- Floor of an interferometer laser head; 2,000 a year.
- x from centre plane, y forward from the case's rear face, z up from the stage.
- Three feet at z 11.4: M4 screws at (±12, 185.6), (±31, 185.6), (0, 12.3), (0, 31.3).
- Seats at z 20: laser mounts, M4 from below at (±31.75, 50) and (±31.75, 144), front pair locating; supply, 38 x 95 from y 63, shedding 5 W, M3 at (±11.25, 74) and (±11.25, 111); sampler, M3 at (±35, 242) and (±35, 278); clip and earth, M4 at (±28.5, 14).
- Rear panel at y 5: M3 at x ±39, z 20. Front panel and covers at y 322.2: M3 at x ±30, ±43.5, z 22.2.
- Cover edges, 1 mm thick from z 13.9, reach in to x ±40.5; beyond y 294 covers and rail pass beneath, up to z 16.5.
- 10 g bump on 3.4 kg: 334 N. Damp wiping.

The many pads, ribs and pockets suit die casting, here in A380 aluminium; the seats are then milled to one height.

- **Floor:** it is 7 mm thick, pocketed 4.5 mm from below. Over the feet it is hollowed from above instead, because the feet need a flat underside.
- **Supply:** a milled plateau carries its 5 W into the casting. Its M3 holes are drilled 7 mm deep, but only 4.1 mm of metal lies over the pockets, so bosses fill the pockets under them.
- **Laser mounts:** the front holes are countersunk, which centres the screws. The rear ones are 5 mm, giving M4 screws 0.5 mm of play each way.
- **Covers:** side grooves 1.4 mm high leave 0.2 mm above and below the 1 mm edge, and 0.5 mm beyond it.
- **Front:** the floor steps up to a 2.4 mm shelf with its underside at z 17, which clears the rail by 0.5 mm.

Pockets have 3° of draft.

The part in FreeCAD (millimetres):

```python
"""Base. The solid's z = 0 is its underside, 11.4 mm above the stage."""

import math
import FreeCAD as App
import Part
from FreeCAD import Vector

CASE_L = 325.2
CASE_W = 106.4
CASE_LOW = 11.4
CASE_TOP = 128.3
CASE_Z = (CASE_TOP + CASE_LOW) / 2
WALL, PANEL_D = 2, 5
COVER_INSET = 2.5
COVER_T = 1
SCREW_X, SCREW_Z = 43.5, 117.5
FRONT_LUG_X, FRONT_LUG_Z = 30, 2 * CASE_Z - SCREW_Z
LUG_X, LUG_Z, LUG_THREAD = 39, 20, 8  # the rear panel's screws
GROOVE_W = 1.4
BASE_W, BASE_END, BASE_T, POCKET_D, STOCK = 85, 293.5, 7, 4.5, 0.5
KERB_H, PAD_H, GROOVE_X, EDGE_BREAK = 15, 8.6, 40, 0.4
RIB_X, RIB_W, RIB_BOSS_YS = 11.25, 3.5, (74, 111, 228.5, 267.5)
MOUNT_X, MOUNT_YS, MOUNT_CBORE = 31.75, (50, 144), (10, 3.5)
EARTH_X, EARTH_Y = 28.5, 14
BLIND_THREAD = 6
SHELF_Z, SHELF_T, SHELF_END = 5.6, 2.4, CASE_L - WALL - COVER_T  # it runs on over the covers to the front panel
FRONT_LUG_XS = (-SCREW_X, -FRONT_LUG_X, FRONT_LUG_X, SCREW_X)
FOOT_HOLES = (12, 31)
SIDE_FOOT_Y, REAR_FOOT_Y = 185.6, 43.3
FOOT_SCREWS = [p for h in FOOT_HOLES for p in ((h, SIDE_FOOT_Y), (-h, SIDE_FOOT_Y), (0, REAR_FOOT_Y - h))]
SAMPLER_Y = 260
SAMPLER_HOLES = [(x, y) for x in (-35, 35) for y in (-18, 18)]
SUPPLY_Y, SUPPLY_SIZE = 63, (38, 95)
SUPPLY_PADS = [(x, y) for y in RIB_BOSS_YS[:2] for x in (-RIB_X, RIB_X)]
MOUNT_SCREWS = [(x, y) for y in MOUNT_YS for x in (-MOUNT_X, MOUNT_X)]
SAMPLER_SCREWS = [(x, SAMPLER_Y + y) for x, y in SAMPLER_HOLES]
EARTH_SCREWS = [(x, EARTH_Y) for x in (-EARTH_X, EARTH_X)]
PITCH = {2.5: 0.45, 3: 0.5, 4: 0.7}


def peg(x, y, d, root, tip, draft):
    """A drafted boss, d across at its root."""
    height = tip - root
    return Part.makeCone(d / 2, d / 2 - height * math.tan(math.radians(draft)), height, Vector(x, y, root))


def span(x0, y0, x1, y1):
    """A rectangle between two corners."""
    x0, x1 = sorted((x0, x1))
    return [Vector(x0, y0, 0), Vector(x1, y0, 0), Vector(x1, y1, 0), Vector(x0, y1, 0)]


def symmetric(*right):
    """An outline from its right half, given from the rear to the front."""
    return [Vector(x, y, 0) for x, y in right] + [Vector(-x, y, 0) for x, y in reversed(right)]


def rounded(points, r, bosses=()):
    """The centres and radii of the rounds along a square-cornered outline, anticlockwise.

    Bosses stand into the outline. Hollow rounds have a negative radius.
    """
    corners = []
    for before, p, after in zip(points[-1:] + points[:-1], points, points[1:] + points[:1]):
        a, b = (p - before).normalize(), (after - p).normalize()
        corners.append((p + (b - a) * r, math.copysign(r, a.cross(b).z)))
    rounds = []
    for (start, radius), (end, _) in zip(corners, corners[1:] + corners[:1]):
        length = (end - start).Length
        along = (end - start).normalize()
        stops = []
        if all((start - c).Length > boss_r + r for c, boss_r in bosses):
            stops.append((0, start, radius))
        for c, boss_r in bosses:
            t = (c - start).dot(along)
            square = (boss_r + r) ** 2 - (c - start - along * t).Length ** 2
            if square <= 0:
                continue
            enter, leave = t - math.sqrt(square), t + math.sqrt(square)
            if 0 < enter < length:
                stops += [(enter, start + along * enter, r), (enter, c, -boss_r)]
            if 0 < leave < length:
                stops.append((leave, start + along * leave, r))
        rounds += [(c, radius) for _, c, radius in sorted(stops, key=lambda stop: stop[0])]
    return rounds


def outline(rounds, z, inset=0):
    """The wire round an outline at a height, moved inward by the inset."""
    normals = []
    for (a, ra), (b, rb) in zip(rounds, rounds[1:] + rounds[:1]):
        d, step = b - a, ra - rb
        run = math.sqrt(max(d.Length ** 2 - step ** 2, 0))
        if run < 1e-4:  # the two rounds touch
            run = 0
        normals.append((d * step + Vector(d.y, -d.x, 0) * run) * (1 / d.Length ** 2))
    arcs = []
    for i, (c, r) in enumerate(rounds):
        a, b = normals[i - 1], normals[i]
        arcs.append([c + Vector(0, 0, z) + n * (r - inset) for n in (a, (a + b).normalize(), b)])
    edges = []
    for arc, following in zip(arcs, arcs[1:] + arcs[:1]):
        edges.append(Part.Arc(*arc).toShape())
        if (following[0] - arc[2]).Length > 1e-4:
            edges.append(Part.LineSegment(arc[2], following[0]).toShape())
    return Part.Wire(edges)


def drafted(rounds, z0, z1, draft, blend=0):
    """A drafted block that narrows from z0 to z1, with its edges at z1 rounded."""
    inset = abs(z1 - z0) * math.tan(math.radians(draft))
    block = Part.makeLoft([outline(rounds, z0), outline(rounds, z1, inset)], True, True)
    if blend:
        block = block.makeFillet(blend, [e for e in block.Edges if abs(e.CenterOfMass.z - z1) < 0.01])
    return block


def tapped(point, direction, d, depth):
    """A blind thread, with its tap drill two pitches deeper."""
    return [
        Part.makeCylinder(d / 2, depth, point, direction),
        Part.makeCylinder((d - PITCH[d]) / 2, depth + 2 * PITCH[d], point, direction),
    ]


def under_shelf():
    # its corners lie outside the casting
    room = rounded(span(-CASE_W / 2, BASE_END, CASE_W / 2, CASE_L), 1.5)
    return drafted(room, -STOCK, SHELF_Z, 3, 0.5)


def base_casting():
    half, inner, outer = BASE_W / 2, RIB_X - RIB_W / 2, RIB_X + RIB_W / 2
    tray = symmetric(
        (LUG_X - 3.5, PANEL_D + 2),
        (LUG_X - 3.5, PANEL_D + 12),
        (half - 2, PANEL_D + 12),
        (half - 2, BASE_END - 2),
    )
    shelf = symmetric(
        (half - 2, BASE_END),
        (half - 2, SHELF_END - 2),
        (FRONT_LUG_X + 3.5, SHELF_END - 2),
        (FRONT_LUG_X + 3.5, SHELF_END - 12),
        (FRONT_LUG_X - 3.5, SHELF_END - 12),
        (FRONT_LUG_X - 3.5, SHELF_END - 2),
    )
    corings = (span(-38.5, 172, 38.5, 202), span(-15, 10, 15, 45))  # over the feet
    block = symmetric(
        (half, PANEL_D - 0.8),
        (half, SHELF_END - 12),
        (SCREW_X + 4, SHELF_END - 12),
        (SCREW_X + 4, SHELF_END + 0.8),
    )
    base = drafted(rounded(block, 1.5), -STOCK, KERB_H, 1.5)
    base = base.cut(under_shelf())
    base = base.cut(drafted(rounded(tray, 1.5), KERB_H, BASE_T, 3, 0.8))
    base = base.cut(drafted(rounded(shelf, 1.5), KERB_H, SHELF_Z + SHELF_T, 3, 0.8))
    for coring in corings:
        base = base.cut(drafted(rounded(coring, 2), BASE_T, BASE_T - 3.5, 3, 0.8))

    # the supply's heat sink
    sink = span(-SUPPLY_SIZE[0] / 2, SUPPLY_Y, SUPPLY_SIZE[0] / 2, SUPPLY_Y + SUPPLY_SIZE[1])
    pads = [drafted(rounded(sink, 2), BASE_T, PAD_H, 3)]
    for places, d in ((MOUNT_SCREWS, 13), (SAMPLER_SCREWS, 7), (EARTH_SCREWS, 10)):
        pads += [peg(x, y, d, BASE_T, PAD_H, 3) for x, y in places]
    base = base.fuse(pads).removeSplitter()
    roots = []
    for pad in pads:
        box = pad.BoundBox
        box.enlarge(0.1)
        roots += [e for e in base.Edges if abs(e.CenterOfMass.z - BASE_T) < 0.01 and box.isInside(e.CenterOfMass)]
    base = base.makeFillet(0.5, roots)
    base = base.fuse([peg(x, y, 9, 3, PAD_H, 3) for x, y in FOOT_SCREWS]).removeSplitter()

    pockets = []
    for y0, y1, reach in ((49, 141, 34), (146.5, 169, 37), (205, 290, 32)):
        for x0, x1 in ((-reach, -outer), (-inner, inner), (outer, reach)):
            pockets.append(span(x0, y0, x1, y1))
    for side in (-1, 1):
        pockets.append(span(18 * side, 8.5, 36 * side, 42))
    bosses = [(Vector(x, y, 0), 7.5) for x, y in MOUNT_SCREWS]
    bosses += [(Vector(x, y, 0), 3.25) for x in (-RIB_X, RIB_X) for y in RIB_BOSS_YS]
    for pocket in pockets:
        base = base.cut(drafted(rounded(pocket, 1.5, bosses), -STOCK, POCKET_D, 3, 0.8))

    # raised floors round the two rear holes
    top = POCKET_D + STOCK
    lean = (top - 2) * math.tan(math.radians(3))
    floors = []
    for x in (-37, 17):
        profile = [Vector(x, 8, 2), Vector(x, 21, 2), Vector(x, 21 + lean, top), Vector(x, 8, top)]
        floors.append(Part.Face(Part.makePolygon(profile + profile[:1])).extrude(Vector(20, 0, 0)))
    return base.fuse(floors).removeSplitter()


base = base_casting()
base = base.common(Part.makeBox(CASE_W, SHELF_END - PANEL_D, 2 * KERB_H, Vector(-CASE_W / 2, PANEL_D, 0)))
bottom = min(base.Faces, key=lambda f: f.CenterOfMass.z)
base = base.makeChamfer(EDGE_BREAK, bottom.OuterWire.Edges)

groove_z = COVER_INSET + (COVER_T - GROOVE_W) / 2
for x in (-BASE_W, GROOVE_X):
    base = base.cut(Part.makeBox(BASE_W - GROOVE_X, CASE_L, GROOVE_W, Vector(x, 0, groove_z)))

holes = [Part.makeCylinder(2, KERB_H + 2, Vector(x, y, -1)) for x, y in FOOT_SCREWS + EARTH_SCREWS]
for x, y in SAMPLER_SCREWS + SUPPLY_PADS:
    holes += tapped(Vector(x, y, PAD_H), Vector(0, 0, -1), 3, BLIND_THREAD)
for x in (-LUG_X, LUG_X):
    holes += tapped(Vector(x, PANEL_D, LUG_Z - CASE_LOW), Vector(0, 1, 0), 3, LUG_THREAD)
for x in FRONT_LUG_XS:
    holes += tapped(Vector(x, SHELF_END, FRONT_LUG_Z - CASE_LOW), Vector(0, -1, 0), 3, LUG_THREAD)
for x, y in MOUNT_SCREWS[:2]:
    holes.append(Part.makeCylinder(2.5, KERB_H + 2, Vector(x, y, -1)))
    holes.append(Part.makeCylinder(MOUNT_CBORE[0] / 2, MOUNT_CBORE[1] + 1, Vector(x, y, -1)))
for x, y in MOUNT_SCREWS[2:]:
    holes.append(Part.makeCylinder(2.25, KERB_H + 2, Vector(x, y, -1)))
    holes.append(Part.makeCone(4.5, 2.25, 2.25, Vector(x, y, 0)))
for hole in holes:
    base = base.cut(hole)

result = base
Part.show(result)
```
